- Backbone of a robot's nodding head: joins the face, with its display, to the two nod bearings' brackets, and ends the nod.
- Datum: nod axis at the head's mid-plane; x across, z up, distances ahead of the axis, mm.
- Face: four plastic bosses end 32 ahead, at x ±80, z -31 and 163, for 2.9 tapping screws.
- Brackets: M3 screws from behind at x ±56, z -7.5 and 24.5.
- The display's back is 37 ahead. Its plug and leads need an opening of at least 80 x 70 around z 86.
- A fixed finger on the neck, 26 wide and 6 thick, points forward; its round tip is centred 32 from the axis. The head must stop 21 degrees either way from there.
- Someone pushing the head's top edge with 50 N loads that stop with about 300 N.
- 2,000 heads a year.

Everything here bolts to one plane, so a flat plate will do: 3 mm steel, laser cut and tapped, with no bends. At 3 thick it takes M3 threads for the brackets and leaves 5 to the display.

The stop costs nothing extra. The finger swings in a window in the plate. Its tip moves 32 x sin 21 = 11.5 each way and is 3 in radius, so a window 28.9 high stops it at the right angle. At 30 wide, it leaves 2 each side.

Below the window a strip 7.5 high takes the 300 N. Spread over the finger's width, that gives about 45 MPa, well under the yield of DC01.

Four corners reach out to the face's bosses, and the sides between them are drawn in to save weight. A 92 x 84 opening lets the display's leads through. Zinc plating finishes it.

CAD program (FreeCAD, mm):

```python
"""Head plate, drawn flat: y is the brief's z, from the nod axis. z = 0 is the rear face, 29 ahead of the axis, and z = 3 the front face, on the bosses."""

import math
import FreeCAD as App
import Part
from FreeCAD import Vector

M3_CLEAR = 3.4
NOD_RANGE = (-10, 30)
NOD_STOPS = (NOD_RANGE[0] - 1, NOD_RANGE[1] + 1)  # where metal meets metal, just past the controller's range
HEAD_UP = 66
HEAD_PLATE_SCREWS = [(s * 80, HEAD_UP + u * 97) for s in (-1, 1) for u in (-1, 1)]
YOKE_W = 26
SIDES = (-1, 1)

PLATE = 3  # the plate's thickness


def both_sides(points):
    return points + [(-x, y) for x, y in points[::-1]]


def rounded(points, r):
    """A plate with this outline, its upright edges rounded."""
    corners = [Vector(x, y, 0) for x, y in points]
    solid = Part.Face(Part.makePolygon(corners + corners[:1])).extrude(Vector(0, 0, PLATE))
    upright = [e for e in solid.Edges if abs(e.CenterOfMass.z - PLATE / 2) < 1e-4]
    return solid.makeFillet(r, upright)


def rounded_rectangle(width, height, r, y=0):
    return rounded(both_sides([(width / 2, y - height / 2), (width / 2, y + height / 2)]), r)


FINGER_L, FINGER_T = 32, 6  # the yoke's stop finger, from the nod axis to the centre of its round tip
FINGER_WINDOW = (YOKE_W + 4, FINGER_T + 2 * FINGER_L * math.sin(math.radians(NOD_STOPS[1] - NOD_STOPS[0]) / 2))  # it swings in the head plate
CHEEK_MID = 8.5
CHEEK_SCREW = (56, 16)
CHEEK_SEATS = [(s * CHEEK_SCREW[0], CHEEK_MID + u * CHEEK_SCREW[1]) for s in SIDES for u in SIDES]

(x0, z0), (_, z1) = HEAD_PLATE_SCREWS[2], HEAD_PLATE_SCREWS[3]
edge = [(x0 - 22, z0 + 9), (x0 - 8, z0 - 7), (x0 + 7, z0 - 7), (x0 + 7, z0 + 7), (62, z0 + 30), (62, z1 - 36), (x0 + 7, z1 - 7), (x0 + 7, z1 + 7), (x0 - 8, z1 + 7), (x0 - 40, z1 - 18)]
plate = rounded(both_sides(edge), 4)
plate = plate.cut(rounded_rectangle(*FINGER_WINDOW, 1.5))
plate = plate.cut(rounded_rectangle(92, 84, 10, y=86))
for x, y in HEAD_PLATE_SCREWS:
    plate = plate.cut(Part.makeCylinder(M3_CLEAR / 2, PLATE, Vector(x, y, 0)))
for x, y in CHEEK_SEATS:
    plate = plate.cut(Part.makeCylinder(1.5, PLATE, Vector(x, y, 0)))

result = plate
Part.show(result)
```
